In a robot joint the inner race of the output bearing must be held down on the output flange. Design the part that does it; 900 are needed a year.

Heights are from the flange's outer face. The race has a 60 mm bore and ends at 25.5. The flange's seat inside it ends at 25.35, so the race stands 0.15 mm proud. From that seat a 39.97 mm boss rises to 29.2, and the floor of the gear cup, wider than the boss, stands on it. The flange is aluminium and may be threaded 8.5 mm deep between boss and race.

The bearing's outer race begins at 74.7 mm diameter and turns against this part. The joint's peak tilting moment is 160 N m. Everything runs in the gear's grease.

There are 3.7 mm between the race and the gear cup, so the plate is 3 mm thick and its screws must lie flush. Eight countersunk M4 on a 51 mm circle fit between boss and race. Under 160 N m of tilt the most loaded one sees 4 x 160 / (8 x 0.051) = 1.57 kN.

The outside is 69 mm. That covers 4.5 mm of the race all round and stays 2.8 mm inside the outer race. Because the race stands 0.15 mm proud, the plate bears on it before it can reach the flange, and the screws' first pull goes into the race.

C45 isn't stiff enough at this thickness to pass all the pull outward from the screws. At about 0.6 kN a screw the plate has dished by the 0.15 mm, and its inner edge rests on the flange. The screws stand midway between that edge and the race, so the race gets half of any further pull. Tightened to 4 kN each, which M4 of class 8.8 bears, the screws still press on the race with over 2 kN apiece, against 1.57 kN from the tilt. The plate is turned and parted from bar, drilled, and blackened, which is enough in grease.

The part in CadQuery (millimetres):

```python
"""Large inner clamp plate."""

import cadquery as cq

roller = (60, 90, 13)
roller_z = 12.5
plate_d = 69
plate_t = 3
boss = 40  # the cup's boss
boss_n = 8
roller_top = roller_z + roller[2]

result = (
    cq.Workplane("XY", origin=(0, 0, roller_top))
    .circle(plate_d / 2)
    .circle(boss / 2)
    .extrude(plate_t)
    .faces("<Z").edges(cq.selectors.RadiusNthSelector(0)).chamfer(0.4)
    .edges(cq.selectors.RadiusNthSelector(-1)).chamfer(0.3)
    .faces(">Z").workplane(origin=(0, 0, 0))
    .polarArray(((boss + roller[0]) / 2 + 1) / 2, 180 / boss_n, 360, boss_n)
    .cskHole(4.5, 9, 90)
)
```
